- Stiffens a side wall of a vacuum chamber and carries a quarter of the chamber's weight. Four per oven, 1,200 a year.
- Datum: height from the top of the foot plate, distance out from the wall.
- The wall is 4 mm stainless and runs from 102 to 710 mm up. Each leg supports a strip 214 mm wide and 600 mm high against 0.1 N/mm².
- Ribs 60 wide and 65 deep cross the floor (37 to 102 mm up) and roof (710 to 775 mm up). They end at the wall's plane; the leg closes them to a ring. At each corner 8 mm knee plates, welded on the outside of the flanges, lap leg and rib; they stay clear of the leads and end 9 mm short of the heating plates, so the room given below doesn't bind them.
- Weight: 550 N down on the foot.
- Heater leads run front to back, 36 mm out, in ceramic bushes with a 19.8 mm shank. They pass 746 mm up, and on the right legs also 66 mm.
- Room: 71 mm between the clamps of the heating plates; insulation ends 93 mm out.
- Up to 250 °C.

One bar can be both wall rib and leg, because the foot stands right below the wall's stiffener. I saw it from 304 channel, 60 x 65 x 3 mm and 775 mm long, so it reaches from the foot to the top of the roof rib. That channel is no stock size: it is folded to order from 3 mm sheet.

- **Open side to the wall.** The wall closes the section, and the channel's web lies 65 mm out. The strip's load is 0.1 x 214 = 21.4 N/mm. Even if the corners were hinged, the moment at mid-height is 21.4 x 600² / 8 = 963 N·m. With 60 mm of wall the section modulus is 15,400 mm³, which gives 62 MPa, about half the hot yield.
- **60 mm wide** matches the ribs, so flange meets flange, and leaves 5.5 mm to the heating plates' clamps on each side.
- **20 mm holes at both ends** of every leg. Not all are used, but one part then fits all four places.

304 grows with the chamber.

The part in build123d (millimetres):

```python
"""Leg. Closes the ribs of floor and roof to a ring and runs down to a foot; its holes take the leads.

Drawn lying down: x is the height from the top of the foot plate, z the distance out from the wall."""

from build123d import *

RIGHT = (1, 0, 0)
BACK = (0, 1, 0)
BOTH = (-1, 1)
UNDER = (Align.CENTER, Align.CENTER, Align.MAX)
CUT = Mode.SUBTRACT


def facing(way, x, y, z, along=None):
    """A place at x, y, z whose own z points that way."""
    return Plane((x, y, z), x_dir=along or (BACK if way[0] else RIGHT), z_dir=way).location


PLINTH_Z = 100
MID_Z = 520
CHAMBER = 600
WALL = 4
OUTER = CHAMBER / 2 + WALL
RIB_W = 60
RIB_H = 65
RIB_T = 3
DUCT = OUTER + 36
DUCT_D = 20
FOOT_T = 8
FOOT_PAD_T = 6
LEG_Z = PLINTH_Z + FOOT_PAD_T + FOOT_T
LEG_L = MID_Z + OUTER + RIB_H - LEG_Z


def block(xs, ys, zs, mode=Mode.ADD):
    """A box between two values of x, of y and of z."""
    with Locations((sum(xs) / 2, sum(ys) / 2, sum(zs) / 2)):
        Box(*(abs(b - a) for a, b in (xs, ys, zs)), mode=mode)


def holes(screws, d, depth, piece_at=Location()):
    """A hole from each place, against the place's own z, in the piece that stands at piece_at."""
    with Locations(*(piece_at.inverse() * at for at in screws)):
        Cylinder(d / 2, depth, align=UNDER, mode=CUT)


def channel(xs, width, height, t, web_on_top):
    """A channel along x, standing on z = 0."""
    block(xs, (-width / 2, width / 2), (0, height))
    block(xs, (t - width / 2, width / 2 - t), (0, height - t) if web_on_top else (t, height), CUT)


with BuildPart() as part:
    channel((0, LEG_L), RIB_W, RIB_H, RIB_T, True)
    holes([facing(BACK, MID_Z - LEG_Z + s * DUCT, RIB_W / 2, DUCT - OUTER) for s in BOTH], DUCT_D, RIB_W)

result = part.part
```
